All positions are from the bogie pivot's centre: rearward and up are positive.

- Job: one of two upright plates that form a track frame and hold its wheels.
- Pivot sleeve, 36 mm outside, at 0, 0.
- End wheels' M20 axles at -390, -82 and 377, -82.
- A flat top plate, 5 mm thick, lies between the pair from -379 to 386, its top at 58. An idler fork slides past with its lower edge at 60.
- On one plate of each pair, two leg tubes meet the face at -279 and 308. Each is 60 mm long and reaches from 0 to 40 up.
- Two 28 mm bogie spacers cross the plate's plane at ±149, -82. They swing 4° about the pivot, and up to 10° over a bump.
- The track's inner face is at -157.
- Ground load: up to 1,650 N upward on the pair, at an end axle or at the pivot. The plate with the legs passes all of it on to them.
- Mud and stones. 1,200 a year.

Two fixed axles, a pivot and a straight top edge must stay in line, so one flat plate holds them all. It is laser-cut from 5 mm S235, which places every hole in one setting and welds readily to the legs.

The lower edge is cut up into an arch at -40. A bogie spacer swung by 10° has its top at about -41, so the arch just clears it. On either side the plate drops to -114, which leaves 32 mm round each axle centre.

Over the arch the plate is 98 mm deep, less the sleeve's hole. With 1,650 N at the pivot, about midway between legs 587 mm apart, it sees 1,650 x 587 / 4 over about 6,400 mm³, or 38 MPa.

The axle holes are 20.5 mm and the sleeve's hole 36.3 mm. The lower and end corners have 25 mm radii. The top edge, at 58, passes 2 mm under the fork.

The model, in CadQuery:

```python
"""Track side plate. Here y runs rearward and z up from the floor; the bogie pivot's centre is at y = 34, z = 190."""

import cadquery as cq

CLEAR = {3: 3.4, 4: 4.5, 5: 5.5, 6: 6.6, 8: 9, 10: 11, 12: 13, 16: 17.5, 20: 20.5}  # clearance holes
BELT = 16
LUG = 17
WHEEL_R = 75
WHEEL_Z = WHEEL_R + BELT + LUG
END_WHEEL_YS, BOGIE_Y, BOGIE_Z, BOGIE_ARM = (-356, 411), 34, 190, 149
AXLE = 20
FRAME_T = 5
FRAME_TOP = 248
FRAME_TOP_YS, FRAME_EYE, FRAME_ARCH = (-345, 420), 32, 150
BOGIE_EYE = 28
BOGIE_SLEEVE = (36, 28.25)

front, rear = END_WHEEL_YS
low, reach = WHEEL_Z - FRAME_EYE, BOGIE_ARM + 2 * BOGIE_EYE
outline = [
    (front - FRAME_EYE, low), (BOGIE_Y - reach - 40, low), (BOGIE_Y - reach + 30, FRAME_ARCH),
    (BOGIE_Y + reach - 30, FRAME_ARCH), (BOGIE_Y + reach + 40, low), (rear + FRAME_EYE, low),
    (rear + FRAME_EYE, BOGIE_Z), (FRAME_TOP_YS[1], FRAME_TOP), (FRAME_TOP_YS[0], FRAME_TOP),
    (front - FRAME_EYE, FRAME_ARCH),
]
plate = (
    cq.Workplane("YZ")
    .polyline(outline).close()
    .extrude(FRAME_T / 2, both=True)
    .edges("|X and (not >Z)").fillet(25)
    .faces(">X").workplane(origin=(0, 0, 0))
    .pushPoints([(y, WHEEL_Z) for y in END_WHEEL_YS])
    .hole(CLEAR[AXLE])
    .pushPoints([(BOGIE_Y, BOGIE_Z)])
    .hole(BOGIE_SLEEVE[0] + 2 * 0.15)
)

result = plate
```
